Two joints of a candy-making arm have their motors under plastic shells. Each shell is wider than the link it stands on, so sugar could get in round the edge. Design the piece that closes this gap.

Measured from the joint's axis:

- The link's back is flat, about 40 mm wide, and ends in a 20 mm radius toward +x.
- The shell's rim is 2 mm wide. Its outline is 52 mm wide from x = -24 to 26, then narrows to 28 mm at x = -38, with 8 mm corner radii.
- A round gearbox, 42 mm across, passes through to the link.
- So does a 4 mm sensor, 26 mm out at 165°.
- The shell is drawn toward the link by its own screws, and its length can suit a piece up to 2 mm thick.

It is seen from outside. The arm carries its weight. 600 a year.

A flat plate between link and shell closes the gap and needs no screws, since the shell already presses on it. It repeats the rim's outline exactly, so nothing stands out to catch sugar.

I cut it by laser from 1 mm 5052. The link backs it only toward -x. Round the gearbox it stands about 6 mm out from the link, and about 13 mm at the far corners, with no load but the rim's pressure. Aluminium keeps the weight on the moving arm low.

The middle has a 42.4 mm hole, which leaves 0.2 mm round the gearbox and so centres the plate. The sensor gets a 5 mm hole, which also stops the plate from turning. Tumbling takes off the burr before painting.

The part in CadQuery (millimetres):

```python
"""Shell base."""

import math
import cadquery as cq


def ring_of(r, count, start=0.0, centre=(0, 0)):
    """Points spaced evenly on a circle."""
    turns = [math.radians(start + 360 * k / count) for k in range(count)]
    return [(centre[0] + r * math.cos(a), centre[1] + r * math.sin(a)) for a in turns]


ELBOW_MOTOR_SQUARE = 42  # a NEMA 17 face
SENSOR_D = 4
SENSOR_ANGLE = 165
SHELL_W = 52
SHELL_NOSE = 38
SHELL_NOSE_W = 28
SHELL_BASE_T = 1

sensor_r = ELBOW_MOTOR_SQUARE / 2 + 5


def shell_outline(inset):
    """A rounded square round the motor, with a nose for its plug and the home sensor."""
    w, nose = SHELL_W / 2 - inset, SHELL_NOSE_W / 2 - inset
    points = [(w, -w), (w, w), (2 - w, w), (inset - SHELL_NOSE, nose), (inset - SHELL_NOSE, -nose), (2 - w, -w)]
    return cq.Sketch().polygon(points + points[:1]).vertices().fillet(8 - inset).reset()


base = (
    cq.Workplane("XY")
    .placeSketch(shell_outline(0))
    .extrude(-SHELL_BASE_T)
    .faces(">Z")
    .workplane(origin=(0, 0, 0))
    .hole(ELBOW_MOTOR_SQUARE + 0.4)
    .pushPoints(ring_of(sensor_r, 1, SENSOR_ANGLE))
    .hole(SENSOR_D + 1)
)

result = base
```
